- Rear foot that a parked drone rests on, one under each tail boom.
- Datum: rear end of the boom on its axis; distances run aft and down.
- Carrier: the tail's printed foot, a tapering round body with a radius of 14 at 40 aft, 9.5 at 85 and 6 at 108. The skid is bonded into a groove in its underside.
- Ground: passes 15 below the axis at 98 aft, and rises 11.5° toward the rear, since the aircraft sits nose up.
- Nothing but the skid may touch the ground there.
- Load: 10 N standing; allow 50 N for the knock as the tail drops.
- Grass, stones, damp.
- 120 a year.

This is a small wear piece that takes knocks, and PA12 is tough enough for them. It is sintered and painted black.

It is a flat wedge, 5 mm thick and 68 mm long, from 35 to 103 mm aft. Its underside runs level, 15 mm below the boom's axis, while the foot above tapers away. So it hardly shows at the front and stands about 7 mm proud at the rear, where the ground is met.

The rear end is a full round of 5 mm radius, centred 98 mm aft. The aircraft comes down on it at about 11.5° nose up, more or less with the slope of the ground, and a round end touches cleanly at any such angle and slides over grass.

The front is 4 mm high and the rear 10 mm. The upper edge lies about 3 mm deep in the groove, so a 50 N knock from below presses it into its seat and doesn't peel the glue.

The part in FreeCAD (millimetres):

```python
"""Skid.

x runs forward and z up from the boom's axis; the boom's rear end is at x = -860.
"""

import FreeCAD as App
import Part
from FreeCAD import Vector

SKID_FRONT, SKID_X, SKID_Z, SKID_R, SKID_W = -895, -958, -10, 5, 5

y = -SKID_W / 2
front_top = Vector(SKID_FRONT, y, -11)
front_bottom = Vector(SKID_FRONT, y, SKID_Z - SKID_R)
round_top = Vector(SKID_X, y, SKID_Z + SKID_R)
round_bottom = Vector(SKID_X, y, SKID_Z - SKID_R)
round_back = Vector(SKID_X - SKID_R, y, SKID_Z)

# the sloping top leaves the round nose slightly forward of its highest point
slope = front_top - round_top
slope_start = round_top + slope * (-2 * SKID_R * slope.z / slope.Length**2)

profile = Part.Wire([
    Part.LineSegment(slope_start, front_top).toShape(),
    Part.LineSegment(front_top, front_bottom).toShape(),
    Part.LineSegment(front_bottom, round_bottom).toShape(),
    Part.Arc(round_bottom, round_back, slope_start).toShape(),
])
skid = Part.Face(profile).extrude(Vector(0, SKID_W, 0))

result = skid
Part.show(result)
```
